Two of these uprights, facing each other, join a microphone's base to its tilting head. Heights are from the base's top face, distances from the microphone's axis.

- Base ear: 9.5 wide, from 11 to 12.75 out, 5.5 high; M2 screw at 2.7.
- End plates, 3.04 thick: undersides at 9.5 and 38.5, edges at 11; M1.6 countersunk screws at mid-thickness.
- Cradles, 2.5 thick: undersides at 53.3 and 84.1. Each grips both edges of the upright with lips 7.9 apart.
- Pivot at 101.5: a Ø3.1 nut sleeve enters from inside, an M2 countersunk screw from outside; a Ø6 washer rubs on the inner face at 11.
- The head's stop meets a flat top, 3 above the pivot.

A sleeve of 26 bore slides over everything and braces the uprights in use. Keep 8 mm round the axis free for wires. Worst load: 15 N sideways, along the upright's width, at height 154. Make 600 a year.

A slim upright with a sideways load at its far end needs a strong, light metal, so it is milled from 7075-T6 flat bar, first from outside and then from inside.

It is 9.5 wide like the ear and crowned to Ø25.5 for the sleeve, which leaves 1.75 mm at the middle. The foot steps inwards to 8.7. That gives 2.3 mm for the M2 thread, a step that rests on the ear, and a ledge at 9.5 for the lower plate.

Notches 1.6 deep and 2.8 high take the cradles' lips with 0.3 mm of play. Their 0.8 corners suit a cutter and lie beyond the lips. The lower notch is the weak section, 6.3 mm wide: 15 N × 100.7 mm / 10 mm³ = 150 MPa, under a third of yield. That sum does without the sleeve's support, but the foot needs it: bare, the upright would rock on the ear's edge, 4.75 mm from the M2 screw, and shear the screw with 15 N × 151.3 mm / 4.75 mm = 480 N, where one of class 4.8 yields at about 400 N. The full load may come only with the sleeve on.

The pivot hole is Ø3.2. All outer countersinks lie 0.25 mm deeper than flush, clear of the sleeve. The top is square, to meet the stop flat.

The model, in CadQuery:

```python
"""Rail."""

import cadquery as cq

CLEAR = {1.6: 1.8, 2: 2.2, 3: 3.2}
SUNK_HEAD = {1.6: 3, 2: 3.8, 3: 5.6}
DEEP_SINK = 0.25  # a countersunk head lies so far under the face where the sleeve slides over it
BODY_D = 25.5  # seat of the sleeve; rails, plates and cradles share it
EAR_H = 5.5
RAIL_X, FOOT_X, FOOT_GAP, FOOT_H, FOOT_SCREW = 11, 8.7, 0.2, 9.5, 2.7
RAIL_W, RAIL_CORNER = 9.5, 0.3
RAIL_PIVOT, RAIL_END = 101.5, 3
NOTCH_DEPTH, NOTCH_R, NOTCH_PLAY = 1.6, 0.8, 0.3
PLATE_T = 3.04
PLATE_ZS = (FOOT_H, 38.5)
CRADLE_T = 2.5
CRADLE_ZS = (53.3, 84.1)
PIVOT_HOLE = 3.2

notches = (
    cq.Workplane("YZ")
    .pushPoints([(side * RAIL_W / 2, z + (CRADLE_T + NOTCH_PLAY) / 2) for z in CRADLE_ZS for side in (1, -1)])
    .box(2 * NOTCH_DEPTH, CRADLE_T + NOTCH_PLAY, 2 * BODY_D)
    .edges("|X")
    .fillet(NOTCH_R)
)

rail = (
    cq.Workplane("XZ")
    .polyline(
        [
            (FOOT_X, FOOT_GAP),
            (RAIL_X, FOOT_GAP),
            (RAIL_X, EAR_H),  # step for the ear
            (BODY_D, EAR_H),
            (BODY_D, RAIL_PIVOT + RAIL_END),
            (RAIL_X, RAIL_PIVOT + RAIL_END),
            (RAIL_X, FOOT_H),
            (FOOT_X, FOOT_H),
        ]
    )
    .close()
    .extrude(RAIL_W / 2, both=True)
    .edges("|X")
    .edges(">Z")
    .fillet(RAIL_CORNER)
    .cut(notches)
    .intersect(cq.Workplane("XY").circle(BODY_D / 2).extrude(2 * RAIL_PIVOT))  # crowned to the sleeve
)

face = cq.Workplane("YZ", origin=(BODY_D / 2, 0, 0))
rail = rail.copyWorkplane(face).pushPoints([(0, FOOT_SCREW)]).hole(2)
rail = (
    rail.copyWorkplane(face)
    .pushPoints([(0, z + PLATE_T / 2) for z in PLATE_ZS])
    .cskHole(CLEAR[1.6], SUNK_HEAD[1.6] + 2 * DEEP_SINK, 90)
)
rail = (
    rail.copyWorkplane(face)
    .pushPoints([(0, RAIL_PIVOT)])
    .cskHole(PIVOT_HOLE, SUNK_HEAD[2] + 2 * DEEP_SINK, 90)
)

result = rail
```
